Hollow shaft that joins a robot's forearm to its bearing and drive wheel. Lengths count forward from the bearing's rear face.
- Crossed roller bearing, bore 70 mm, from 0 to 13 mm. Its inner ring must be clamped.
- Behind: a wheel with an 80 mm shoulder at 0 and a 70 mm pilot that enters the bearing to 3.7 mm. Bore 48 mm. Six M5 screws on a 59 mm circle come through it into the forearm, and three M4 on the same circle hold wheel and shaft together beforehand.
- Lip seal for an 80 mm shaft, from 19 to 29 mm.
- Front: the forearm's end face at 29 mm, with a 71.9 mm spigot round it that is 5 mm long. A 4 mm dowel on the 59 mm circle sets its angle.
- Cables pass through the middle, bore 48 mm.
- Peak torque 48 N m, tilting moment about 75 N m at rest.
- 1,500 a year.

Bearing seat, seal track and forearm pilot must run true to each other, which makes this a turned part. I use 42CrMo4, grind the seat and the track, and blacken the rest.

The shaft runs from 4 to 33 mm. Its 70 mm seat ends at a shoulder at 13 mm, and 0.3 mm stays open between shaft and wheel. The screws therefore squeeze the bearing's inner ring between the two shoulders. From there a cone rises from 75.5 to 80 mm, which leads the seal's lip on without cutting it.

At the front a recess, 72 mm wide and 4 mm deep, centres the forearm, which bears on its floor. The six 5.5 mm holes lie midway in the wall, with 2.75 mm of metal inside and outside at the bearing seat. Six M5 hold by friction about 6 × 10 kN × 0.15 × 0.0295 m = 265 N m, far above 48. The dowel only sets the angle.

CAD program (build123d, mm):

```python
"""Roll shaft. z = 0 is its rear face, which lies at 4 mm in the brief; z points forward."""

import math
from collections import namedtuple
from build123d import *

Holes = namedtuple("Holes", "name way level at d depth kind", defaults=("through",))  # through, reamed, dowel, tapped, tapped through
Turned = namedtuple("Turned", "outside inside lead", defaults=((), 0.4))  # outlines as (diameter, z); lead: chamfer on each corner
Bearing = namedtuple("Bearing", "bore outer width split")


def circle_of(diameter, count, start=0, centre=(0, 0)):
    turns = [math.radians(start + 360 * k / count) for k in range(count)]
    return [(centre[0] + diameter / 2 * math.cos(t), centre[1] + diameter / 2 * math.sin(t)) for t in turns]


def stepped(start, *steps):
    """The outline of a stepped shaft or bore: from z = start, each step is (diameter, z at its end)."""
    starts = [start, *(z for _, z in steps)]
    return [point for (d, z), z0 in zip(steps, starts) for point in ((d, z0), (d, z))]


LEAD_IN = 0.5
DOWEL = 4
DOWEL_FIT = 0.02
PITCH = {3: 0.5, 4: 0.7, 5: 0.8, 6: 1.0, 8: 1.25, 10: 1.5, 12: 1.75, 14: 1.5, 16: 2.0, 20: 1.5, 24: 1.5}  # ISO 261; M14, M20 and M24 are fine
TAP_DRILL = {3: 2.5, 4: 3.3, 5: 4.2, 6: 5.0, 8: 6.8, 10: 8.5, 12: 10.2, 14: 12.5, 16: 14.0, 20: 18.5}
CLEAR = {3: 3.4, 4: 4.5, 5: 5.5, 6: 6.6, 8: 9, 10: 11, 12: 13.5, 16: 18}  # ISO 273 medium, except M16, which has 17.5 there
ROLL_BEARING = Bearing(70, 100, 13, 84.2)
ROLL_SEAL = (80, 100, 10)
SEAL_ENTRY = {50: 46.4, 55: 51.3, 75: 70.7, 80: 75.5}  # DIN 3760: the small end of the cone that leads a shaft into its seal
NECK_PILOT = 72
ROLL_BORE = 48
ROLL_CIRCLE = 59
ROLL_SCREWS, ROLL_CLAMP_SCREWS, ROLL_DOWEL_AT = circle_of(ROLL_CIRCLE, 6), circle_of(ROLL_CIRCLE, 3, 30), (0, ROLL_CIRCLE / 2)
ROLL_SHAFT = Turned([*stepped(0, (ROLL_BEARING.bore, 9)), (SEAL_ENTRY[ROLL_SEAL[0]], 9), *stepped(15, (ROLL_SEAL[0], 29))], stepped(0, (ROLL_BORE, 25), (NECK_PILOT, 29)), 0.6)
ROLL_SHAFT_CUTS = [Holes("Neck screws", "-Z", 0, ROLL_SCREWS, CLEAR[5], 25), Holes("Clamp screws", "-Z", 0, ROLL_CLAMP_SCREWS, 4, 8, "tapped"),
                   Holes("Dowel", "+Z", 25, [ROLL_DOWEL_AT], DOWEL - DOWEL_FIT, 7, "dowel")]
WAYS = {"+X": (1, 0, 0), "-X": (-1, 0, 0), "+Y": (0, 1, 0), "-Y": (0, -1, 0), "+Z": (0, 0, 1), "-Z": (0, 0, -1)}


def spot(way, level, at=(0, 0)):
    return {"X": (level, at[0], at[1]), "Y": (at[0], level, at[1]), "Z": (at[0], at[1], level)}[way[1]]


def facing(way, level=0, at=(0, 0), spin=0):
    """A place on the face that looks along way: its z is that way."""
    return Plane(spot(way, level, at), (0, 1, 0) if way[1] == "X" else (1, 0, 0), WAYS[way]).location * Rot(0, 0, spin)


def revolved(outline, place=Location()):
    """A solid of revolution from (radius, z) points."""
    with BuildPart() as solid:
        with BuildSketch(Plane.XZ):
            with BuildLine():
                Polyline(*[p for p, q in zip(outline, [*outline[1:], outline[0]]) if math.dist(p, q) > 1e-6], close=True)
            make_face()
        revolve(axis=Axis.Z)
    return solid.part.moved(place)


def rod(diameter, z0, z1, place=Location()):
    return Solid.make_cylinder(diameter / 2, abs(z1 - z0), Plane.XY.offset(min(z0, z1))).moved(place)


def pad(size, corner, height, place=Location(), draft=0, edge=0):
    """A block with rounded corners, drafted, with a radius round its top."""
    with BuildPart() as solid:
        with BuildSketch():
            if corner * 2 >= min(size):
                SlotOverall(max(size), min(size), rotation=90 * (size[1] > size[0]))
            elif corner:
                RectangleRounded(*size, corner)
            else:
                Rectangle(*size)
        extrude(amount=height, taper=draft)
        if edge:
            fillet(solid.faces().sort_by(Axis.Z)[-1].edges(), edge)
    return solid.part.moved(place)


def drilled_depth(holes):
    return holes.depth + (3 * PITCH[holes.d] if holes.kind == "tapped" else 1.5 if holes.kind == "dowel" else 0)


def pilot_drill(holes):
    if holes.kind.startswith("tapped"):
        return TAP_DRILL[holes.d]
    return holes.d if holes.kind == "through" else round(holes.d) - (0.2 if holes.d < 13 else 0.5)


def cutter(cut):
    """What one pocket or hole takes away, with its mouth or floor on z = 0."""
    if isinstance(cut, Holes):
        r, core, deep = cut.d / 2, pilot_drill(cut) / 2, drilled_depth(cut)
        if cut.kind in ("tapped", "dowel"):
            return revolved([(0, 0), (r, 0), (r, -cut.depth), (core, -cut.depth), (core, -deep), (0, -deep - 0.6 * core)])
        return rod(cut.d, 0, -cut.depth - 0.5)
    high = abs(cut.top - cut.floor)
    if isinstance(cut.size, tuple):
        return pad(cut.size, cut.corner, high + 0.01)
    r, inner, lead = cut.size / 2, cut.island / 2, LEAD_IN * cut.fit
    if cut.island:
        return revolved([(inner, 0), (r, 0), (r, high), (inner - lead, high), (inner, high - lead)])
    return revolved([(0, 0), (r, 0), (r, high - lead), (r + lead, high), (r + lead, high + 0.01), (0, high + 0.01)])


def machine(cuts):
    """Takes faces, seats and holes out of the part that is being built."""
    for cut in cuts:
        tool, level = cutter(cut), cut.level if isinstance(cut, Holes) else cut.floor
        add([tool.moved(facing(cut.way, level, at)) for at in cut.at], mode=Mode.SUBTRACT)


def turned_outline(shape):
    """The closed (radius, z) outline of a turned piece, outside first, with its square corners chamfered."""
    inside = shape.inside or [(0, shape.outside[0][1]), (0, shape.outside[-1][1])]
    points, outline = [Vector(d / 2, z) for d, z in [*shape.outside, *inside[::-1]]], []
    for before, here, after in zip([points[-1], *points], points, [*points[1:], points[0]]):
        a, b = here - before, after - here
        if here.X > 0 and a.normalized().cross(b.normalized()).Z > 0.99 and min(a.length, b.length) > 2.1 * shape.lead:
            outline += [here - a.normalized() * shape.lead, here + b.normalized() * shape.lead]
        else:
            outline.append(here)
    return [(round(p.X, 4), round(p.Y, 4)) for p in outline]


def half_tooth(module, teeth, radius, backlash):
    """Half the angle that a 20 degree involute tooth spans at a radius."""
    involute = lambda a: math.tan(a) - a
    base = module * teeth / 2 * math.cos(math.radians(20))
    return (math.pi / 2 - backlash) / teeth + involute(math.radians(20)) - involute(math.acos(min(1, base / radius)))


def tooth_gaps(gear):
    """The ring that hobbing takes off a blank; a tooth stands on +x."""
    pitch = gear.module * gear.teeth / 2
    root, tip, base = pitch - 1.25 * gear.module, pitch + 1.1 * gear.module, pitch * math.cos(math.radians(20))
    radii = [max(root, base) + (tip - max(root, base)) * k / 3 for k in range(4)]
    polar = lambda r, a: (r * math.cos(a), r * math.sin(a), gear.z0)
    edges = []
    for k in range(gear.teeth):
        middle, step = 2 * math.pi * k / gear.teeth, 2 * math.pi / gear.teeth
        rise, fall = ([polar(r, middle + side * half_tooth(gear.module, gear.teeth, r, gear.backlash)) for r in radii] for side in (-1, 1))
        foot = half_tooth(gear.module, gear.teeth, radii[0], gear.backlash)
        edges += [Edge.make_spline(rise), Edge.make_line(rise[-1], fall[-1]), Edge.make_spline(fall[::-1]),
                  Edge.make_three_point_arc(polar(root, middle + foot), polar(root, middle + step / 2), polar(root, middle + step - foot))]
        if base > root:
            edges += [Edge.make_line(polar(root, middle - foot), rise[0]), Edge.make_line(fall[0], polar(root, middle + foot))]
    rim = Wire.make_circle(tip + 1, Plane.XY.offset(gear.z0))
    return Solid.extrude(Face(rim, [Wire(edges)]), (0, 0, gear.z1 - gear.z0))


def key_slot(key, z0, z1):
    return Solid.make_box(key.reach, key.width, z1 - z0, Plane((0, -key.width / 2, z0)))


shape = ROLL_SHAFT
cuts = ROLL_SHAFT_CUTS
gear = None
key = None

with BuildPart() as piece:
    add(revolved(turned_outline(shape)))
    if gear:
        add(tooth_gaps(gear), mode=Mode.SUBTRACT)
    if key:
        add(key_slot(key, shape.outside[0][1], shape.outside[-1][1]), mode=Mode.SUBTRACT)
    machine(cuts)

result = piece.part
```
